- The shaft on which a toothed sector swings in a miniature gauge.
- Datum: front face of the rear plate.
- Bearings: 0.9 mm holes in two plates 1.5 mm thick, with inner faces 4.8 mm apart. Other parts cover both outer faces, so the shaft must not reach through.
- Lengths and plates together scatter by 0.135 mm; the shaft must never bind.
- Sector: 0.5 mm thick, 1.4 mm hole. Its rear face sits at 3.3 mm with the shaft midway in its end play, and it must be fixed square to the shaft.
- Motion: back and forth through 67° at most.
- Side load below 0.1 N. No lubricant.

Friction matters more than strength here, so the pivots are thin and ground smooth. I turn the shaft from 304 and finish the pivots to 0.87 mm, which gives 0.03 mm of play in the plates. They are 1.3 mm long and stay inside the 1.5 mm plates.

Between its shoulders the shaft measures 4.65 mm. That leaves 0.15 mm of end play in the 4.8 mm gap, just more than the 0.135 mm scatter, so the worst set of parts still turns.

The sector needs a square seat. The shaft is 2.0 mm thick up to 3.225 mm from its rear shoulder, then drops to 1.38 mm. The sector slips over the thinner part, lies flat on the step and is held by laser spots.

The model, in build123d:

```python
"""Arbor. z = 0 is its rear shoulder, 0.075 mm in front of the rear plate's front face when midway in its end play; z runs forward."""

from build123d import *

SLIP = 0.02
LEAD = 0.1
BODY_T = 2.8
FOIL_T = 0.08
BACKING_T = 5.1
SECTOR_T = 0.5
ARBOR_D, ARBOR_SEAT_D = 2, 1.4
ARM_H = 7.1
CRANK_H = 3.3
PLATE_T = 1.5
PIVOT_D = 0.9
PIVOT_PLAY = 0.03
PIVOT_L = 1.3
END_SHAKE = 0.15
PILLAR_L = 4.8
SHAFT_L = PILLAR_L - END_SHAKE
Z_FOIL = BODY_T + FOIL_T
Z_REAR = Z_FOIL + BACKING_T
Z_CRANK = Z_FOIL + CRANK_H
Z_PILLAR = Z_REAR + PLATE_T
Z_SHAFT = Z_PILLAR + END_SHAKE / 2
Z_SECTOR = Z_CRANK + ARM_H - SECTOR_T
SECTOR_SEAT = Z_SECTOR - Z_SHAFT


def barrel(d, z0, z1, mode=Mode.ADD):
    """A cylinder on the axis of the piece being built."""
    with Locations((0, 0, (z0 + z1) / 2)):
        Cylinder(d / 2, z1 - z0, mode=mode)


with BuildPart() as arbor:
    barrel(PIVOT_D - PIVOT_PLAY, -PIVOT_L, SHAFT_L + PIVOT_L)
    chamfer(arbor.edges().filter_by(GeomType.CIRCLE), LEAD)
    barrel(ARBOR_D, 0, SECTOR_SEAT)
    barrel(ARBOR_SEAT_D - SLIP, SECTOR_SEAT, SHAFT_L)

result = arbor.part
```
